- Parts the returning oil from the pump's suction in a hydraulic tank, so that air can rise and dirt can settle on the way.
- Tank: 594 mm long and 384 wide inside, with 3 mm steel walls. The floor meets the long walls in bends of 3 mm inside radius.
- Oil: 50 litres, so 219 mm deep. The pump moves 20 l/min.
- Measured from the tank's left end inside, return pipes come down at 47, 277 and 327, and end 47 above the floor.
- The suction strainer, 70 in diameter, stands at 527.
- This part stands across the tank at 347.
- The only drain is in the right end wall, and must serve both sides.
- The part always stands in mineral oil, and bears no load but the slow flow.
- Needed: 60 a year.

Oil that returns near the floor should rise and cross the tank before the pump takes it again.

- **Height:** 177 mm, which leaves 219 - 177 = 42 mm of oil above the top edge. The flow of 333 cm³/s passes there through 384 x 42 mm at only about 20 mm/s, so air has time to rise. A wall above the oil's surface would force the whole flow through the bottom corners.
- **Corners:** both lower ones are cut off by 30 x 30 mm. The return side can then drain to the single plug, and the plate clears the tank's bends. The two gaps together have 900 mm², against 16,100 over the top, so little oil takes the short way.
- **Width:** 384 mm, the full inside width, so that the sides can be welded to the walls.
- **Material:** 3 mm DC01, as thick as the walls, so both heat alike in welding. It is a flat laser-cut plate without bends.

The model, in CadQuery:

```python
"""Baffle. Its lower corners let the tank run empty.

x, y and z count from the whole machine's datum: the tank's left end inside is at x = 953, and the top of its floor at z = 63.
"""

import cadquery as cq

# The room that a piece takes: x0, x1, y0, y1, z0, z1
TANK = (950, 1550, 1310, 1700, 60, 340)
TANK_T = 3
BAFFLE = (1300, 1300 + TANK_T, TANK[2] + TANK_T, TANK[3] - TANK_T, TANK[4] + TANK_T, 240)  # between return and suction

x0, x1, y0, y1, z0, z1 = BAFFLE
cut = 30
result = (
    cq.Workplane("YZ")
    .workplane(offset=x0)
    .polyline([(y0, z1), (y0, z0 + cut), (y0 + cut, z0), (y1 - cut, z0), (y1, z0 + cut), (y1, z1)])
    .close()
    .extrude(x1 - x0)
)
```
